Under the thin stainless roof of a scanning cabinet hang a camera and two lamps on two sheet hangers, 13 kg in all. Please design the member that carries them; two lie side by side, so 40 a year.

It runs from front to rear against the underside of the roof, between a partition and the roof's rear flange, which are 1,356 mm apart. It is welded to roof and partition, both stainless.

The hangers bear on its underside, each with one M6 screw, at 39 and 617 mm from the partition. Each screw brings about 32 N. The screws go in from below, and nobody can reach behind them. A steady sag of 0.5 mm is acceptable, because the camera is set afterwards.

The thin roof alone is too limp to hold a camera steady, so the load needs a beam. I choose a 30 x 30 x 2 square tube in stainless 304, which welds to the roof. Its I is 27,200 mm⁴. The screw near mid-span, with 32 N, makes it sag FL³/48EI = 0.3 mm even if the roof held only its rear end; the other sits almost over the partition and adds little. The tube's own weight, 22 N spread along it, adds 0.13 mm.

The tube is sawn square to 1,352 mm, which leaves 4 mm to slip it in before welding. Its end edges are broken by 0.3 mm.

The wall is too thin to tap and closed from behind. Two 9 mm holes in the underside, at 39 and 617 mm, therefore take M6 blind rivet nuts.

CAD program (FreeCAD, mm):

```python
"""Roof rib. The origin is in the tube's middle, 676 mm from the partition; x runs to the rear, and the underside faces -y."""

import FreeCAD as App
import Part
from FreeCAD import Vector

RIVET_NUT = {5: (7, 5, 12), 6: (9, 6, 15)}  # blind rivet nuts for tube: hole, and the depths at which the thread starts and ends
CAB_D = 1600
SKIN, LIP = 2, 30  # sheet, and the width of its return flanges
EDGE_BREAK = 0.3
BAY_Y = 240
HANGER_T = 3
HANGER_SPAN = 620
RIB, RIB_WALL, RIB_R = 30, 2, 4  # two tubes under the roof carry the hangers
FRAME_D = 1140
LINE_Y = FRAME_D / 2  # the middle between the two hangers
SIDES = (-1, 1)

RIB_L = CAB_D - BAY_Y - 4 * SKIN
RIB_MIDDLE = BAY_Y + SKIN + RIB_L / 2
HANGER_SCREWS = [LINE_Y + s * (HANGER_SPAN / 2 - LIP * 0.7) - RIB_MIDDLE for s in SIDES]  # along the rib


def rounded_bar(length, size, radius):
    """A square bar along x, centred on the origin, with rounded long edges."""
    bar = Part.makeBox(length, size, size, Vector(-length / 2, -size / 2, -size / 2))
    return bar.makeFillet(radius, [e for e in bar.Edges if e.BoundBox.XLength > length / 2])


def box_tube(length, size, wall, radius):
    outside = rounded_bar(length, size, radius)
    ends = [e for e in outside.Edges if e.BoundBox.XLength < length / 2]
    outside = outside.makeChamfer(EDGE_BREAK, ends)
    return outside.cut(rounded_bar(length + 2, size - 2 * wall, radius - wall))


def holes(screws, diameter, depth=14):
    """The holes over these screws, up through the rib's underside."""
    start = -RIB / 2 - HANGER_T
    return [Part.makeCylinder(diameter / 2, depth, Vector(x, start, 0), Vector(0, 1, 0)) for x in screws]


rib = box_tube(RIB_L, RIB, RIB_WALL, RIB_R)
rib = rib.cut(holes(HANGER_SCREWS, RIVET_NUT[6][0]))

result = rib
Part.show(result)
```
